- Holds a compass glass down in its bowl and frames the view.
- The bowl has an M68 x 0.5 internal thread, 3 mm deep from its rim.
- The glass, 67 x 2 mm, lies with its top 2.5 mm below that rim.
- The dial underneath is 62.4 mm across and should be seen whole.
- Above the bowl hangs a hinged plate. When folded it rests on this part through one upright stem, 3 mm across, due south and 33 mm from the centre. The support must be level with the bowl's rim. A careless hand may press there with 5 N.
- It is fitted once at the bench with a flat key across the top, and removed only to change the glass.
- It is a visible part of a polished instrument, and non-magnetic.
- The workshop needs 1,200 a year.

Thread, glass and rim fix the outline: a ring threaded M68 x 0.5 and 2.5 mm high, so that its top finishes flush with the bowl. What remains is the bore, the edges and the grip for the key.

The bore is 63 mm, just wider than the dial. The ring is then 2.5 mm wide and covers the edge of the glass by 2 mm. A 1 mm radius softens the inner top edge and still leaves a flat at 33 mm from the centre for the stem to stand on.

Two slots, 2 mm wide and 0.8 mm deep, lie opposite each other for the key. They are narrower than the stem, so it cannot drop into one, wherever the ring comes tight.

It is turned, threaded and parted from C360 brass tube, which wastes little metal on a thin ring, and then slotted on the mill. Chamfers of 0.3 mm on the outer edges help so fine a thread to start without crossing.

The model, in OpenSCAD:

```openscad
// Bezel.

$fn = 360;

EDGE = 0.3;  // chamfer on turned ends
BOWL_IN = 31.5;
BEZEL_D = 68;
BEZEL_H = 2.5;
BEZEL_ROUND = 1;
// two slots in the bezel for a flat key
KEY_ANGLE = 55;
KEY_W = 2;
KEY_DEPTH = 0.8;

eps = 0.01;

module bezel() {
    r = BEZEL_D / 2;
    rotate_extrude()
        polygon(concat(
            [
                [BOWL_IN, 0],
                [r - EDGE, 0],
                [r, EDGE],
                [r, BEZEL_H - EDGE],
                [r - EDGE, BEZEL_H]
            ],
            // rounded inner edge at the top
            [for (a = [90 : 5 : 180])
                [BOWL_IN + BEZEL_ROUND + BEZEL_ROUND * cos(a),
                 BEZEL_H - BEZEL_ROUND + BEZEL_ROUND * sin(a)]]
        ));
}

module key_slots() {
    translate([0, 0, BEZEL_H - KEY_DEPTH])
        rotate([0, 0, KEY_ANGLE])
            translate([-BEZEL_D, -KEY_W / 2, 0])
                cube([2 * BEZEL_D, KEY_W, KEY_DEPTH + eps]);
}

difference() {
    bezel();
    key_slots();
}
```
